- Closes the front of a long measuring arm and carries its tool block.
- Datum: the end face and axis of the arm's tube, outward positive, y up.
- The tube is 48 square inside. Tracks on its corners make the arm 60 square outside.
- An M10 rod inside, 2 above the axis, ends 15 short of the tube's end and pulls with 12 kN.
- An M6 screw of a stop peg enters from below, 20 inside the tube.
- Tool block: 50 square, with a register bore 20 across and 4 deep, a central M6 screw, and a 4 mm dowel 15.5 to the side. Its seat lies 60 to 90 out.
- A probe lead of up to 5 mm comes along inside the tube, above the rod, to a socket with an M12 × 1 body facing up.
- Every kilogram here lowers the tip by about 0.15 mm.
- 20 a year.

Weight at this spot costs accuracy, so I choose aluminium: the piece weighs about 0.5 kg, where steel would add another kilogram and some 0.15 mm of sag.

It starts as 60 square bar, which leaves a flange 10 thick that covers tube and tracks and takes the rod's 12 kN on the tube's end. The spigot is turned round, 47.9 across and 35 long; it centres on the tube's four walls without any milling. The rod gets 20 of engagement in a 23 deep thread. In front, a cone runs down to a 42 neck, and the block's seat is 75 out with a 19.97 register.

A 7 mm hole, 15 above the axis, brings the lead forward to a spot-faced M12 × 1 thread 50 out. Turning from both ends does most of the work, the mill drills the rest, and the piece is anodised.

CAD program (CadQuery, mm):

```python
"""Arm nose."""

import cadquery as cq

SLIP = 0.03
ARM = 60
ARM_TUBE = 54
ARM_WALL = 3
NOSE_PEG = 20
ROD_Y = 2
LEAD_Y = 15
LEAD_D = 5
SPIGOT, NOSE_SPIGOT_L, NOSE_FLANGE, NECK, NECK_L, REGISTER, SOCKET_AT, SOCKET_FLAT = ARM_TUBE - 2 * ARM_WALL - 0.1, 35, 10, 42, 75, (20, 4), 50, 19
CUBE_DOWEL = (15.5, 0)
UP, DOWN = (0, 0, 1), (0, 0, -1)
PITCH = {3: 0.5, 4: 0.7, 5: 0.8, 6: 1, 8: 1.25, 10: 1.5, 12: 1.75, 16: 2, 20: 2.5, 24: 3}
LEAD_IN = 0.5


def drilled(at, out, d, depth):
    return cq.Workplane(cq.Plane(origin=at, normal=out)).circle(d / 2).extrude(-depth)


def reamed(at, d, depth, beyond=2):
    pilot = d - 0.3
    wall = [(d / 2 + LEAD_IN, 0), (d / 2, -LEAD_IN), (d / 2, -depth), (pilot / 2, -depth), (pilot / 2, -depth - beyond)]
    return cq.Workplane("XZ", origin=at).polyline([(0, 0), *wall, (0, -depth - beyond)]).close().revolve(360, (0, 0), (0, 1))


def tapped(at, out, d, depth, pilot_depth=None, pitch=None):
    pitch = pitch or PITCH[d]
    pilot = round(d - pitch + 0.01, 1)
    return drilled(at, out, d, depth).union(drilled(at, out, pilot, pilot_depth or depth + 2.5 * pitch))


NOSE_PROFILE = [(0, -NOSE_SPIGOT_L), (SPIGOT / 2 - 1, -NOSE_SPIGOT_L), (SPIGOT / 2, 1 - NOSE_SPIGOT_L), (SPIGOT / 2, 0), (ARM, 0), (ARM, NOSE_FLANGE), (ARM / 2 - 3, NOSE_FLANGE), (NECK / 2, 35), (NECK / 2, NECK_L),
                (REGISTER[0] / 2 - SLIP / 2, NECK_L), (REGISTER[0] / 2 - SLIP / 2, NECK_L + REGISTER[1] - 1), (REGISTER[0] / 2 - 0.5, NECK_L + REGISTER[1] - 0.5), (0, NECK_L + REGISTER[1] - 0.5)]
NOSE_HOLES = [tapped((0, ROD_Y, -NOSE_SPIGOT_L), DOWN, 10, 23), drilled((0, LEAD_Y, -NOSE_SPIGOT_L), DOWN, LEAD_D + 2, NOSE_SPIGOT_L + SOCKET_AT - 3), tapped((0, -SPIGOT / 2, -NOSE_PEG), (0, -1, 0), 6, 16.5),
              tapped((0, 0, NECK_L + REGISTER[1] - 0.5), UP, 6, 14), reamed((*CUBE_DOWEL, NECK_L), 4, 7), drilled((0, NECK / 2, SOCKET_AT), (0, 1, 0), 18, NECK / 2 - SOCKET_FLAT),
              tapped((0, SOCKET_FLAT, SOCKET_AT), (0, 1, 0), 12, 8, 11, 1)]

piece = (
    cq.Workplane("XZ")
    .polyline(NOSE_PROFILE)
    .close()
    .revolve(360, (0, 0), (0, 1))
    .intersect(cq.Workplane("XY").box(ARM, ARM, 4 * NECK_L))
)
for hole in NOSE_HOLES:
    piece = piece.cut(hole)

result = piece
```
